A pipette measures by sliding a thin piston through a fixed seal: 8.15 mm of stroke must displace 10 µL. A further 4 mm blows the liquid out. Heights are from the floor under the seal, with the piston at rest.

- Seal: O-ring 1.2 x 1, from 0 to 1.2 mm, greased; drag about 1 N.
- Below 0 is an air passage, 1.68 mm across at 0 and 1.44 mm at -14 mm, which the piston must not touch.
- A guide with a 1.35 mm bore ends at 16 mm.
- A plastic holder carries the piston from 64 mm up to at most 90 mm. The piston must never work loose in it.
- Users take it out, wash it in ethanol and push it back through the seal.
- Sample vapour, steam at 121 °C.
- 20,000 a year.

The dose fixes the diameter: 10 / 8.15 = 1.227 mm², which is 1.25 mm. The diameter must be even and the surface smooth for the seal. I cut drawn 316 wire to length, grind it centreless and polish it.

The length is 82 mm. At rest the piston starts 2 mm below the seal's floor, so in use its tapered end never comes back into the O-ring. At full stroke it reaches -14.15 mm, still about 0.1 mm a side clear of the passage. At the top 16 mm lie in the holder.

The end tapers by 0.3 mm a side over 0.8 mm, so it opens the O-ring without cutting it. A groove, 0.95 mm across and 1.5 mm long, lets the holder's plastic key in.

Between guide and holder 48 mm stand free. Buckling there takes about π² x 193,000 x 0.12 / 48² = 99 N, against 1 N of drag.

The part in CadQuery (millimetres):

```python
"""Piston. Heights count from its tapered end, which at rest lies 2 mm below the floor under the seal."""

import cadquery as cq

PISTON_D = 1.25
PISTON_L, PISTON_LEAD, KEY_D, KEY_Z, KEY_L = 82, (0.3, 0.8), 0.95, 77, 1.5

piston = (
    cq.Workplane("XZ")
    .polyline([
        (0, 0),
        (PISTON_D / 2 - PISTON_LEAD[0], 0),
        (PISTON_D / 2, PISTON_LEAD[1]),
        (PISTON_D / 2, PISTON_L),
        (0, PISTON_L),
    ])
    .close()
    .revolve(360, (0, 0), (0, 1))
)

# the groove that keys it in its holder
groove = (
    cq.Workplane("XY")
    .workplane(offset=KEY_Z)
    .circle(PISTON_D)
    .circle(KEY_D / 2)
    .extrude(KEY_L)
)

result = piston.cut(groove)
```
